- A bell crank that turns a piston's push into finger travel, 1:1. Datum: its pivot, a fixed 3.97 mm shaft across a 5.2 mm wide slot.
- Input: a 3 mm roller moving ±2.7 mm on a straight line 13 mm to the side of the pivot. An opposite lever, pivoted 26 mm away, uses the same roller, so each gets half the slot's width there.
- Output: a finger's round pocket, 5.5 mm in diameter, from 12 to 15.8 mm above the pivot. It slides ±2.6 mm sideways.
- On the way up it passes a 5.6 mm wide window and a 7 mm gap between two lugs.
- Load: 112 N at the roller, 117 N at the pocket, 180 cycles a minute, greased once.
- The shop has no metal injection moulding.
- 24,000 a year.

Every contact slides under load, so the lever is 420 stainless, hardened and ground in the bore, fork, flanks and ball end. With a stepped fork and a ball, the shape is slow to mill, so it is investment cast and drilled.

Both arms are 13 mm for the 1:1 ratio. The hub is 5 mm thick. From 8.4 mm out the fork thins to 2.25 mm on one side, so the two levers pass each other with 0.5 mm between them. Its 3.03 mm notch runs to 15.3 mm and still wraps the roller at both ends of travel, where it stands 13.3 mm from the pivot.

The output end is a 5.47 mm sphere with flats 4 mm apart. It can tilt in the straight pocket without binding. The arm tapers towards it to clear the pocket's mouth. The fork's prongs are the weakest place: 1.8 mm from the roller's centre one is 2 mm high, and 112 x 1.8/(2.25 x 2²/6) = 134 MPa.

The part in build123d (millimetres):

```python
"""Lever."""

from build123d import *

LEAD_IN = 0.3
SHAFT_D = 4
OUTER_ARM = 13  # as long as the inner arm
LEVER_T, LEVER_ARM_T, LEVER_HUB_R = 5, 4, 3.8
TIP_D, TIP_TOP, NECK_W, NECK_Z = 5.5, 1.4, 2.6, OUTER_ARM - 2  # ball end with two flats
FORK_L, FORK_H, FORK_STEP, FORK_SEAT, FORK_GAP = 15.3, 6.6, 8.4, 12, 0.5
ROLLER_D = 3
RUNNING_PLAY, LEVER_ROOT_R = 0.03, 0.5
UP = (Align.CENTER, Align.CENTER, Align.MIN)


def turned(outline):
    """A solid of revolution about Z through points (radius, z)."""
    with BuildPart() as solid:
        with BuildSketch(Plane.XZ):
            Polygon(*outline, align=None)
        revolve(axis=Axis.Z)
    return solid.part


def plain_hole(d, depth, lead_in=LEAD_IN):
    """The room of a flat-bottomed hole with a lead-in, going down from z = 0."""
    return turned([(0, 0), (d / 2 + lead_in, 0), (d / 2, -lead_in), (d / 2, -depth), (0, -depth)])


def facing(normal, *points):
    """Places on a face that looks along normal."""
    return Locations(*[Plane(origin=p, z_dir=normal).location for p in points])


def lever_form(stock=0.0, flank_stock=0.0):
    """The lever at mid stroke, about its pivot; stock lies on the ball end and in the fork."""
    notch = ROLLER_D + RUNNING_PLAY - 2 * stock
    with BuildPart() as lever:
        with BuildSketch(Plane.XZ) as fork:
            Polygon((0, LEVER_HUB_R - 0.1), (-FORK_L, FORK_H / 2), (-FORK_L, -FORK_H / 2), (0, 0.1 - LEVER_HUB_R), align=None)
            fillet(fork.vertices().group_by(Axis.X)[0], 1)
            Circle(LEVER_HUB_R)
            with Locations((-FORK_SEAT - FORK_L / 2, 0)):
                SlotCenterToCenter(FORK_L, notch, mode=Mode.SUBTRACT)
            chamfer(fork.vertices().group_by(Axis.X)[0].sort_by_distance((-FORK_L, 0, 0))[:2], LEAD_IN)
        extrude(amount=LEVER_T / 2 + flank_stock, both=True)
        # The fork is half as thick, so that both levers share the roller
        with BuildSketch():
            with Locations((-FORK_STEP, FORK_GAP / 2)):
                RectangleRounded(FORK_L, LEVER_T, LEVER_ROOT_R, align=(Align.MAX, Align.MAX))
        extrude(amount=FORK_H, both=True, mode=Mode.SUBTRACT)
        # The outer arm, blended into the fork, and its ball end
        with BuildSketch(Plane.XZ):
            Polygon((LEVER_HUB_R - 0.2, 0), (NECK_W / 2, NECK_Z), (-NECK_W / 2, NECK_Z), (0.2 - LEVER_HUB_R, 0), align=None)
        extrude(amount=LEVER_ARM_T / 2, both=True)
        fillet([e for e in lever.edges().filter_by(Axis.Y) if abs(e.length - LEVER_ARM_T) < 0.01 and -LEVER_HUB_R < e.center().X < 0 and 0 < e.center().Z < FORK_H], 2)
        with BuildPart(mode=Mode.PRIVATE) as tip:
            with Locations((0, 0, OUTER_ARM)):
                Sphere((TIP_D - RUNNING_PLAY) / 2 + stock, rotation=(0, 0, 90))
            Box(2 * TIP_D, LEVER_ARM_T, OUTER_ARM + TIP_TOP, align=UP, mode=Mode.INTERSECT)
        add(tip.part)
    return lever.part


with BuildPart() as lever:
    add(lever_form())
    for s in (1, -1):
        with facing((0, s, 0), (0, s * LEVER_T / 2, 0)):
            add(plain_hole(SHAFT_D, LEVER_T), mode=Mode.SUBTRACT)

result = lever.part
```
